This housing joins two drives in a robot's shoulder: one lifts the arm sideways, the other turns it. Datum: the lift axis (y, to the rear) crosses the arm's centre line (z, up).

- Lift drive: 75 mm body, 89 mm flange against a shoulder at y = 21, six M3 on an 82 mm circle, a 3 mm pin on top. Its rear end sticks out forward, under a 90 mm cap on a face at y = -51 with three M2.5 screws on an 81.5 mm circle.
- Turn drive: 65 mm body up to z = -74, its narrower rear end up to z = -46, with a heat bridge that stands out 30 mm from the centre line toward -x, 79 mm flange against a shoulder at z = -132, six M3 on a 72 mm circle, a 3 mm pin at the front. A 98 mm ring carries on below.
- Behind y = 32 a 92 mm wide arm swings from upright, 105° to one side and 60° to the other; on the other shoulder it is the reverse.
- Thin leads run from the lift drive's front to the turn drive's upper end.
- Peak load 113 N m. The motors' heat leaves through the housing.
- 60 a year, for both arms.

Two drives at right angles ask for a barrel that flows into a tube. I mill it in one piece from 6061-T6, which conducts the motors' heat well, and paint it. Its outside is the same on left and right, and both arms take the same drives, so one part serves both.

Strength hardly matters: the tube, 98 mm outside and 92 inside, sees 113,000 / 20,600 = 5.5 MPa. The walls are therefore as thin as I care to mill them, 3 mm round the tube and 4 beside the barrel. Under the lift drive's flange, above the turn drive's rear end, a strip thins to 1.35 mm. Full metal stays mainly where the flange screws need thread, such as the last 10 mm at the tube's mouth.

At the back the body is cut away to y = 31, over the whole sweep of the swinging arm. The leads pass through a notch under the lift drive's front end and then into a 22 mm bore ahead of the centre line. The turn drive's plug lies at the rear, so they run back to it over that drive's end, in the 8.5 mm between the two drives, and enter it from the side of the centre line. So they reach it without crossing either motor.

The 22 mm bore is drilled from the tube's mouth, 21.5 mm ahead of the centre line. There it reaches y = -32.5 and stays inside the turn drive's own 65.5 mm bore, whose wall is at y = -32.75, so the pin's hole at y = -36 keeps its metal. At 28.5 mm it would give the leads more room, but run out through the shoulder as far as y = -39.5 and swallow that hole, and nothing would clock the drive. Half a turn of the whole seat would save the pin too, but bring it to the rear and the heat bridge to +x, where the brief doesn't have them.

The part in CadQuery (millimetres):

```python
"""Shoulder housing."""

import math
import cadquery as cq

RUNNING_GAP = 1
LEAD_IN = 0.5
PRESS = 0.02
ROOM = 0.5
DRIVE_SCREWS = 6
DOWEL_HEIGHT = 3
PILLAR_HEIGHT = 7.5
BOARD_T = 1.6


class Rear:
    """The rear end that both drives share: ball bearing, end wall, dowel, brake, board, and the plugs under their clamp."""
    width, wall, dowel, brake_t, board_d = 5, 5, 3, 11, 50
    plug_height, clamp_t, clamp_air = 5, 2.5, 0.3


class HeatBridge:
    """Takes the heat of the turn drive's board to its housing."""
    outer = 60.5


class Drive:
    """What both drives share. A drive's origin is the middle of its output face, and it lies toward -z."""
    rear, flange_t, mount_m, mount_l = Rear, 3, 3, 12
    mounts, keys = range(0, 360, 360 // DRIVE_SCREWS), (90,)  # the angles of the flange's screws and dowel
    z_flange = -(mount_m + 2)
    z_seat = z_flange - 2 * flange_t


class LiftDrive(Drive):
    """Lifts the arm sideways."""
    can, flange, mount_pcd = 75, 89, 82


class TurnDrive(Drive):
    """Turns the arm. The levels of its rear end follow from its sizes."""
    can, mount_pcd, bridge = 65, 72, HeatBridge
    ring_t, cup, winding = 9, 28, 19
    z_winding = -(ring_t + cup) - Rear.width - 2
    z_end = z_winding - winding - 1 - Rear.wall
    z_board = z_end - Rear.brake_t - PILLAR_HEIGHT - BOARD_T
    z_room = z_board - Rear.plug_height - Rear.clamp_t - Rear.clamp_air


class Shoulder:
    """The housing's sizes. Rows of its body: z, x0, x1, y0, y1, radius of the front corners, radius of the back corners."""
    bend, turn, out, front, length, tube = LiftDrive, TurnDrive, 32, -51, 143, 98
    swing, ear, way, way_d, hollow = 105, 46, (0, -4), 46, 63
    lane, lobes = -21.5, (54, 17, -17.5)
    rows = [(0, -48, 48, -52, 49, 3, 16), (-15, -48, 48, -52, 49, 5, 19), (-30, -48, 48, -52, 49, 12, 26), (-50, -48, 48, -52, 49, 25, 37), (-80, -49, 49, -51, 49, 42, 47), (-112, -49, 49, -49, 49, 49, 49), (-132, -49, 49, -49, 49, 49, 49)]


GROOVE_W = 11
GROOVE_DEPTH = 5.5
LANE_D = 22
LANE_END = -40
SECTION_STEP = 7
METAL_WALL = 3
LIP = 8.5
CENTRE = [(0, 0)]


def on_circle(pcd, angles):
    return [(pcd / 2 * math.cos(math.radians(a)), pcd / 2 * math.sin(math.radians(a))) for a in angles]


def bore(d, z0, z1, on="XY", at=CENTRE):
    return cq.Workplane(on).workplane(offset=z0).pushPoints(at).circle(d / 2).extrude(z1 - z0)


def section(z, x0, x1, y0, y1, front, back):
    """One row of a sculpted body. A round one keeps four narrow lands, so that all rows have the same edges."""
    most = min(x1 - x0, y1 - y0) / 2 - 0.2
    front, back = min(front, most), min(back, most)
    return (
        cq.Workplane("XY", origin=(0, 0, z))
        .moveTo(x1, y0 + front)
        .lineTo(x1, y1 - back)
        .tangentArcPoint((-back, back))
        .lineTo(x0 + back, y1)
        .tangentArcPoint((-back, -back))
        .lineTo(x0, y0 + front)
        .tangentArcPoint((front, -front))
        .lineTo(x1 - front, y0)
        .tangentArcPoint((front, front))
        .close()
        .val()
    )


def even(rows, step):
    """Rows at even steps, on curves that pass through the given ones and never overshoot them."""
    spans = [abs(b[0] - a[0]) for a, b in zip(rows, rows[1:])]
    rates = [[(v - u) / h for u, v in zip(a, b)] for a, b, h in zip(rows, rows[1:], spans)]
    slopes = [rates[0], *([2 * p * q / (p + q) if p * q > 0 else 0 for p, q in zip(a, b)] for a, b in zip(rates, rates[1:])), rates[-1]]
    count, out = round(sum(spans) / step), []
    for i in range(count + 1):
        s, k = i * sum(spans) / count, 0
        while k < len(spans) - 1 and s > spans[k]:
            s, k = s - spans[k], k + 1
        t, h = s / spans[k], spans[k]
        out.append([(1 + 2 * t) * (1 - t) ** 2 * a + t * (1 - t) ** 2 * h * p + t * t * (3 - 2 * t) * b + t * t * (t - 1) * h * q for a, b, p, q in zip(rows[k], rows[k + 1], slopes[k], slopes[k + 1])])
    return out


def sculpt(rows, step=SECTION_STEP):
    """Lofts rows, flowing."""
    return cq.Workplane(obj=cq.Solid.makeLoft([section(*row) for row in even(rows, step)]))


def barrel_end(row):
    """Closes a sculpted body with a half barrel about y."""
    z, x0, x1, y0, y1, front, back = row
    middle = (x0 + x1) / 2
    return (
        cq.Workplane("XY", origin=(middle, 0, z))
        .moveTo(0, y0)
        .lineTo(x1 - middle - front, y0)
        .tangentArcPoint((front, front))
        .lineTo(x1 - middle, y1 - back)
        .tangentArcPoint((-back, back))
        .lineTo(0, y1)
        .close()
        .revolve(180, (0, 0), (0, -1))
    )


def tapped(m, engaged, on, at):
    """Blind threads under a face, for screws that enter by the engaged length."""
    return bore(m, -(engaged + 0.75 * m), 0, on, at)


def dowel_holes(d, depth, on, at, fit=PRESS):
    """Blind reamed holes under a face. The drill goes deeper than the reamer."""
    return bore(d + fit, -depth, 0, on, at).union(bore(d - 0.3, -depth - 3, 0, on, at))


def drive_seat(body, s, on, end):
    """Where a drive is mounted: the bore that centres its can, down to end, a lead-in, and the threads and the dowel hole for its flange."""
    r = (s.can + ROOM) / 2
    can = (
        cq.Workplane(cq.Plane(on.origin, on.xDir, on.yDir * -1))
        .polyline([(0, s.z_seat), (r + LEAD_IN, s.z_seat), (r, s.z_seat - LEAD_IN), (r, end), (0, end)])
        .close()
        .revolve(360, (0, 0), (0, 1))
    )
    seat = cq.Workplane(on).workplane(offset=s.z_seat).plane
    return (
        body.cut(can)
        .cut(tapped(s.mount_m, s.mount_l - s.z_flange + s.z_seat, seat, on_circle(s.mount_pcd, s.mounts)))
        .cut(dowel_holes(s.rear.dowel, DOWEL_HEIGHT + 1, seat, on_circle(s.mount_pcd, s.keys)))
    )


def swept(half, swing):
    """The corners of all that a limb of this half width passes over as it swings both ways about the barrel's axis."""
    past, far = math.radians(swing - 90), 80
    apex = (half + 1.5 * RUNNING_GAP) / math.cos(past)
    low = -(apex + far * math.tan(past))
    return [(0, -apex), (far, low), (far, far), (-far, far), (-far, low)]


def cap_circle(s):
    return s.can + 6.5


def make_housing(h):
    """A barrel that flows into a tube."""
    bend = cq.Plane((0, h.out, 0), (-1, 0, 0), (0, 1, 0))
    turn = cq.Plane((0, 0, -h.length), (-1, 0, 0), (0, 0, -1))
    back = h.out - RUNNING_GAP
    floor = (h.bend.can + ROOM) / 2 + GROOVE_DEPTH

    housing = sculpt(h.rows).union(barrel_end(h.rows[0]))
    housing = housing.intersect(
        cq.Workplane("XY").box(400, 400, 400, centered=(True, False, True)).translate((0, h.front, 0))
    )
    housing = housing.cut(
        cq.Workplane("XZ", origin=(0, back, 0)).polyline(swept(h.ear, h.swing)).close().extrude(-30)
    )
    housing = housing.cut(bore(h.bend.flange + ROOM, h.bend.z_seat, 0, bend))
    housing = drive_seat(housing, h.bend, bend, h.front - h.out - 1)
    housing = drive_seat(housing, h.turn, turn, h.turn.z_end - 2)

    # the board's room is drawn out toward the heat bridge
    room = h.turn.rear.board_d + 5.5
    length = (room + h.turn.bridge.outer) / 2 + 2 * RUNNING_GAP
    housing = housing.cut(
        cq.Workplane(turn)
        .workplane(offset=h.turn.z_room)
        .center((room - length) / 2, 0)
        .slot2D(length, room)
        .extrude(h.turn.z_end - h.turn.z_room)
    )

    # the cable comes to the turn drive's board from the front; the lane stays within the seat's bore, clear of the pin's hole
    housing = housing.cut(bore(LANE_D, -h.length, LANE_END, at=[(0, h.lane)]))

    # barrel and tube are relieved behind the rims that carry their threads, and further where they flow together
    levels = h.front - h.out + LIP, h.bend.z_seat - h.bend.mount_l + 3
    housing = housing.cut(bore(h.bend.flange - 1, *levels, bend))
    d, x, z = h.lobes
    for middle in (-x, z), (x, z):
        housing = housing.cut(bore(d, *levels, bend, [middle]))
    housing = housing.cut(
        bore(h.tube - 2 * METAL_WALL, h.hollow - h.length, h.turn.z_seat - h.turn.mount_l + 2, turn)
    )

    # the cable's way from board to board: a groove under the can, and a hole down into the tube
    housing = housing.cut(
        cq.Workplane("XZ")
        .workplane(offset=-h.front - LIP)
        .center(0, (GROOVE_W / 2 - floor) / 2)
        .slot2D(floor + GROOVE_W / 2, GROOVE_W, 90)
        .extrude(LIP + 1)
    )
    housing = housing.cut(bore(h.way_d, -h.length / 1.5, -h.bend.can / 4, at=[h.way]))

    cap = cq.Plane((0, h.front, 0), (1, 0, 0), (0, -1, 0))
    return housing.cut(tapped(2.5, 5, cap, on_circle(cap_circle(h.bend), (90, 210, 330))))


result = make_housing(Shoulder)
```
